Behind the door of a wall-mounted breaker box, this part keeps users off live wiring while device fronts stay in reach. Datum: centre of the opening it closes, on its back face.

- The opening is 228 wide and 320 high. Ledges above and below lie at the datum plane; those at the sides are 0.8 further back.
- M4 threads in the ledges at x = -81 and 89, z = ±168.
- Two rows of twelve devices at z = ±62.5. Each row's noses measure 216 x 45 and pass through.
- It is drawn straight forward between parts at x = ±119.5, and between frame faces at z = ±178.
- Lock parts turn 8 in front of the datum plane near mid-height at the left.
- An installer's hand pushes on it with 60 N.
- No 2.5 mm probe may pass its edges. Indoors; 30,000 a year.

The push decides the shape. Between the windows a strip 79 high spans 228. In flat 0.8 mm sheet, 60 N would bend it about 21 mm. Two embossed ribs, 2.4 high and 30 apart, raise its second moment from 3.4 to about 57 mm⁴ and cut the sag to about 1.2 mm, once the sides have settled 0.8 onto their ledges. Stress is then 3,420 / 25 = 137 N/mm², close to the lowest yield of steel DC01, so this needs a test.

The panel is 236 x 350. It overlaps the side ledges by 4 and the others by 15, and still passes between its neighbours with 1.5 free each side. Edges folded 6 forward stiffen the rim, and the corners are relieved for folding.

Windows of 217 x 46 leave 1 mm in all around each row. The screw holes are 5.5 for M4, which absorbs scatter in the welded frame. The part is ribbed, pierced, blanked and folded in press tools.

CAD program (FreeCAD, mm):

```python
"""Cover, lying face down: its height runs along -y, and its front faces -z."""

import FreeCAD as App
import Part
from FreeCAD import Vector
import math

T = 0.8  # sheet and inside bend radius
BEND = 2 * T  # outside bend radius
FIELD_X = -4  # the opening's centre, from the middle of the case; the screws are centred on the case
ROW_ZS = (62.5, -62.5)
COVER_W = 236
COVER_H = 350
COVER_D = 6
MODULE, MODULES = 18, 12
WINDOW_W, WINDOW_H = MODULES * MODULE + 1, 46
COVER_FIX_X = 85
COVER_FIX_Z = 168
COVER_HOLE = 5.5
RIB_L, RIB_W, RIB_H, RIB_R, RIB_PITCH = 196, 6, 2.4, 2, 30  # stiffen the strip between the windows


def rounded_box(width, length, bottom, top, radius):
    """A box centred on the z axis, with its two top edges along y rounded."""
    box = Part.makeBox(width, length, top - bottom, Vector(-width / 2, -length / 2, bottom))
    edges = [
        e for e in box.Edges
        if abs(e.CenterOfMass.z - top) < 1e-4 and abs(e.CenterOfMass.y) < 1e-4
    ]
    return box.makeFillet(radius, edges)


def channel(width, length, depth):
    """A sheet with both edges folded down."""
    outer = rounded_box(width, length, -depth, 0, BEND)
    inner = rounded_box(width - 2 * T, length, -depth, -T, T)
    return outer.cut(inner)


def tray(width, height, depth):
    """A panel on z = 0 with four edges folded down and relieved corners."""
    sides = channel(width, height - 2 * BEND, depth)
    ends = channel(height, width - 2 * BEND, depth).rotated(Vector(0, 0, 0), Vector(0, 0, 1), 90)
    return sides.fuse(ends).removeSplitter()


def rounded_rectangle(length, width, radius, y, z):
    """Outline of a rectangle with round corners, centred on (0, y, z)."""
    a, b = length / 2, width / 2
    c, d = a - radius, b - radius
    k = radius * math.sqrt(0.5)
    points = [
        Vector(x, y + v, z)
        for x, v in ((-c, -b), (c, -b), (a, -d), (a, d), (c, b), (-c, b), (-a, d), (-a, -d))
    ]
    middles = [
        Vector(x, y + v, z)
        for x, v in ((c + k, -d - k), (c + k, d + k), (-c - k, d + k), (-c - k, -d - k))
    ]
    edges = []
    for i, middle in enumerate(middles):
        start, end, after = points[2 * i], points[2 * i + 1], points[(2 * i + 2) % 8]
        edges.append(Part.LineSegment(start, end).toShape())
        edges.append(Part.Arc(end, middle, after).toShape())
    return Part.Wire(edges)


cover = tray(COVER_W, COVER_H, COVER_D)

openings = []
for z in ROW_ZS:
    window = Part.Face(rounded_rectangle(WINDOW_W, WINDOW_H, T, z, -T))
    openings.append(window.extrude(Vector(0, 0, T)))
for x in (-COVER_FIX_X, COVER_FIX_X):
    for y in (-COVER_FIX_Z, COVER_FIX_Z):
        openings.append(Part.makeCylinder(COVER_HOLE / 2, T, Vector(x - FIELD_X, y, -T)))
cover = cover.cut(openings)


def ribs(face):
    """Both ribs, widening at 45 degrees up to z = face."""
    return [
        Part.makeLoft(
            [
                rounded_rectangle(RIB_L, RIB_W, RIB_R, y, face - RIB_H),
                rounded_rectangle(RIB_L + 2 * RIB_H, RIB_W + 2 * RIB_H, RIB_R + RIB_H, y, face),
            ],
            True,
            True,
        )
        for y in (-RIB_PITCH / 2, RIB_PITCH / 2)
    ]


# embossed ribs
cover = cover.fuse(ribs(-T)).removeSplitter()
cover = cover.cut(ribs(0)).removeSplitter()

result = cover
Part.show(result)
```
